In a lift table's power pack, an electric motor drives a gear pump on the same axis. This part links their shafts.

- Datum: the shoulder of the motor's shaft. The pump shaft's shoulder faces it, 33 mm away.
- Each shaft ends in a flat tang, 5.9 mm thick and 10 mm long. The motor's is 15 mm wide, the pump's 10 mm.
- The shafts have their own bearings and are centred separately, so a slight offset must not load them. Nor may the link press on them endways.
- Torque: 3.1 N m running, 6.5 N m at the peak, at 3400 rpm.
- Life: 100,000 lifts of 34 s, or about 940 hours.
- It turns in a 32 mm bore.
- It must go together blind, as the motor is pushed on.
- 500 a year.

Both shafts already end in tangs, so a short steel cylinder with a slot in each end is enough. The two slots are crossed. Each tang can slide along its own slot, so a small offset in any direction is taken up without loading the bearings.

The length is 32 mm in a 33 mm gap, which leaves 1 mm of end float. The slots are 10 mm deep with 12 mm of solid metal between them, and the tangs' ends are 13 mm apart, so nothing is pressed endways. The slots are 6 mm wide, 0.1 mm over the tangs.

The pump's narrow tang loads its slot most: 6500 N mm / (10² x 9.5 / 6) = 41 N/mm² at its edges, which C45 bears easily. At 26 mm diameter there are 10 mm of steel beside each slot and 3 mm of air to the bore.

It must also go together blind. Before the motor is on, the coupling can lie 3 mm off centre in the bore, and a sharp-edged slot would give the motor's tang only 0.1 mm of play. Both long edges of the slot at the motor's end therefore have a 4 mm x 45° chamfer: 3 mm for the offset, and 1 mm for a tang that is up to 8° askew. The tang, turned roughly to the slot, then finds its way in. At the mouth, 6 mm of steel is left on each side. The 5.5 mm of straight wall that the tang still bears on take 6500 / (15² x 5.5 / 6) = 32 N/mm², less than at the pump's end. The chamfered end must face the motor.

It is parted from bright bar, the slots and the chamfers are milled, and the surface is blackened.

Wear is another matter than strength. With an offset of only 0.05 mm, each tang slides 0.2 mm a turn, or 38 km in 940 hours, and dry steel would not last that long. Both slots must be packed with molybdenum disulphide grease at assembly. That one packing lasts 940 hours is not shown, as the slots are open at the sides and throw grease out at 3400 rpm. A greased coupling must first run that long under load.

The model, in build123d:

```python
"""Coupling. Crossed slots take the motor's and the pump's tang.

The origin is the middle of the motor's end, 0.5 mm from the shoulder of the motor's shaft; the pump lies toward -z.
"""

from build123d import *

LOW = (Align.CENTER, Align.CENTER, Align.MIN)
HIGH = (Align.CENTER, Align.CENTER, Align.MAX)
COUPLING_D = 26
COUPLING_L = 32
DRIVE_TANG = 6
DRIVE_SLOT = 10
SLOT_LEAD = 4  # 45 degree chamfers on the motor's slot, for blind assembly

with BuildPart() as coupling:
    Cylinder(COUPLING_D / 2, COUPLING_L, align=HIGH)
    chamfer(coupling.edges().filter_by(GeomType.CIRCLE), 0.5)
    Box(COUPLING_D, DRIVE_TANG, DRIVE_SLOT, align=HIGH, mode=Mode.SUBTRACT)
    with BuildSketch(Plane.YZ):
        wall, mouth = DRIVE_TANG / 2, DRIVE_TANG / 2 + SLOT_LEAD
        Polygon((-wall, -SLOT_LEAD), (wall, -SLOT_LEAD), (mouth, 0), (-mouth, 0), align=None)
    extrude(amount=COUPLING_D, both=True, mode=Mode.SUBTRACT)
    with Locations((0, 0, -COUPLING_L)):
        Box(DRIVE_TANG, COUPLING_D, DRIVE_SLOT, align=LOW, mode=Mode.SUBTRACT)

result = coupling.part
```
